Two rod aerials stand on the cabinet's thin plastic roof. Give them a firm seat under it, and tie the roof down to the bulkhead nearby.

Datum: the bulkhead's front face, the cabinet's middle plane, and heights from the floor. The bulkhead is 3 mm thick and ends at height 974. It has two 4.5 mm holes, 20 mm either side of the middle at height 925, for 4.2 x 13 mm thread-forming screws driven from behind. The aerials stand 155 mm behind the datum, 12 mm either side of the middle. Their 12 mm bases pass through 14 mm holes in the roof and rest at height 974, and each has an M6 stud 10 mm long with a nut 3.2 mm thick. The roof's inside is at about 999 over the bulkhead and slopes to about 980 at the aerials. It may be glued to. The longer aerial is 136 mm; allow 20 N at its tip. 100 a year.

A knock of 20 N on the long aerial gives 2.7 N m, too much to leave to a thin roof alone. I spread it into a long glued seam: a block under the aerials, a 6 mm web running forward, and a second block at the bulkhead, all following the roof's inside.

That curved top and the pockets make it a sintered PA12 part. The aerial block is 52 x 24 mm. Two 14 mm pockets let the bases down to height 974, onto a 4 mm floor with 6.5 mm holes. The stud then has 6 mm left for its nut.

The web passes 3 mm over the bulkhead's top edge. In front of it, the block comes down as two legs, each with a 3.3 mm pilot hole 12 mm deep. The screws enter about 10 mm. They only hold the roof down; they don't carry it.

The model, in FreeCAD:

```python
"""Roof spine. Glued under the roof. It carries the aerials; its screws only hold the roof down.

The bulkhead's front face lies at y = 130, and +y points backward. x = 0 is the cabinet's middle plane, and z = 0 the floor.
The tub is the skin of the cabinet's sides and belly; the band runs up its front, over its top and down its back.
"""

import FreeCAD as App
import Part
from FreeCAD import Vector

WALL = 3  # all vacuum-formed ABS covers
GLUE = 0.1  # the film in a bonded seam
PROFILE = [(-441, 300), (-413, 480), (-378, 620), (-340, 745), (-287, 860), (-222, 938), (-130, 985), (0, 1001),
           (130, 1002), (250, 993), (322, 963), (358, 890), (370, 760), (368, 560), (350, 300)]
CROWN_R = 3600
ANTENNA_X, ANTENNA_Y = 12, 285
REAR_RIB_Y = 130
SPINE_SCREWS = [(-20, 925), (20, 925)]
AERIAL_SEAT = 974


def block(x, y, z):
    """A box over three ranges."""
    return Part.makeBox(x[1] - x[0], y[1] - y[0], z[1] - z[0], Vector(x[0], y[0], z[0]))


def holes(d, depth, points, direction=Vector(0, 0, 1)):
    """Round bars to cut, each from its point along the direction. A tapped hole has its thread's size."""
    return [Part.makeCylinder(d / 2, depth, point, direction) for point in points]


def about(centre, half):
    return centre - half, centre + half


profile = Part.BSplineCurve()
profile.interpolate([Vector(0, y, z) for y, z in PROFILE])
profile_length = profile.length()


def band_point(x, along, proud=0):
    """On the band, which is crowned across. along runs from 0 under the chin to 1 under the tail."""
    u = profile.parameterAtDistance(along * profile_length, profile.FirstParameter)
    way = profile.tangent(u)[0]
    return profile.value(u) + Vector(x, 0, 0) + Vector(0, -way.z, way.y) * (proud - x * x / (2 * CROWN_R))


def closed_spline(points):
    curve = Part.BSplineCurve()
    curve.interpolate(Points=points, Parameters=[float(k) for k in range(len(points))])
    return Part.Wire([curve.toShape(), Part.LineSegment(points[-1], points[0]).toShape()])


def band_section(x, proud):
    return closed_spline([band_point(x, k / 48, proud) for k in range(49)])


def under_black(piece):
    """Trims the piece to the inside of the roof, less a film of glue."""
    sections = [band_section(x, -(WALL + GLUE)) for x in range(-300, 301, 150)]
    return piece.common(Part.makeLoft(sections, True, False, False, 8))


rib = [(REAR_RIB_Y, 977), (215, 977), (ANTENNA_Y - 10, AERIAL_SEAT - 4), (ANTENNA_Y - 10, 1020), (REAR_RIB_Y, 1020)]
spine = Part.Face(Part.makePolygon([Vector(-3, y, z) for y, z in rib + rib[:1]])).extrude(Vector(6, 0, 0))
spine = spine.multiFuse([
    block((-26, 26), (REAR_RIB_Y - 14, REAR_RIB_Y), (SPINE_SCREWS[0][1] - 7, 1020)),
    block((-26, 26), about(ANTENNA_Y, 12), (AERIAL_SEAT - 4, 1020)),
]).removeSplitter()
spine = under_black(spine)
spine = spine.cut(block((-14, 14), (REAR_RIB_Y - 14, REAR_RIB_Y), (0, 965)))

aerials = [s * ANTENNA_X for s in (1, -1)]
cutters = holes(14, 1020 - AERIAL_SEAT, [Vector(x, ANTENNA_Y, AERIAL_SEAT) for x in aerials])
cutters += holes(6.5, 4, [Vector(x, ANTENNA_Y, AERIAL_SEAT - 4) for x in aerials])
cutters += holes(3.3, 12, [Vector(x, REAR_RIB_Y, z) for x, z in SPINE_SCREWS], Vector(0, -1, 0))
for cutter in cutters:
    spine = spine.cut(cutter)

result = spine
Part.show(result)
```
